Stop a 200 g battery pack from rattling in its pocket. The pack is pushed up into the pocket from below and rests on a screwed door. Between its top and the pocket's roof there is a gap of 1 mm, which may vary by 0.3 mm either way.

Datum: the middle of the pocket's roof, x along the pack. The pack is 78 mm long and 38 mm wide, but its long edges are rounded, so only a strip 19.4 mm wide along the middle is flat. A connector takes up the roof from x -38.5 to -29.5. Two of these parts are used, centred at x -14 and x 22.

The owner changes the pack now and then and must be able to close the door by hand. 200,000 parts a year.

A soft pad that is thicker than the gap takes up the play without a close tolerance. Foam 1.5 mm thick is squeezed by a third in the nominal 1 mm gap. At 1.3 mm it is still squeezed by 0.2 mm, and at 0.7 mm by about half, so the door should close by hand. The foam's firmness is to be tested.

Each pad is 18 mm wide, to stay on the flat 19.4 mm of the pack, and 20 mm long. At its place it ends well clear of the connector.

It is a plain rectangle cut from sheet with a steel-rule die, which wastes little and needs no mould. The pad is glued to the roof, so it stays in the robot when the pack comes out.

The model, in build123d:

```python
"""Battery foam, drawn at its free thickness. The origin is the middle of the face that meets the pack, x runs along the pack, and the face at z 1.5 is glued to the roof."""

from functools import cache
from build123d import *

def rect(x0, x1, y0, y1, radius=0):
    with BuildSketch(mode=Mode.PRIVATE) as sketch:
        with Locations(((x0 + x1) / 2, (y0 + y1) / 2)):
            RectangleRounded(abs(x1 - x0), abs(y1 - y0), radius) if radius else Rectangle(abs(x1 - x0), abs(y1 - y0))
    return sketch.sketch


def around(at, width, height, radius=0):
    return rect(at[0] - width / 2, at[0] + width / 2, at[1] - height / 2, at[1] + height / 2, radius)


def cut_sheet(sketch, thickness):
    with BuildPart() as part:
        extrude(sketch, thickness, dir=(0, 0, 1))
    return part.part


@cache
def make_battery_foam():
    return cut_sheet(around((0, 0), 20, 18), 1.5)


result = make_battery_foam()
```
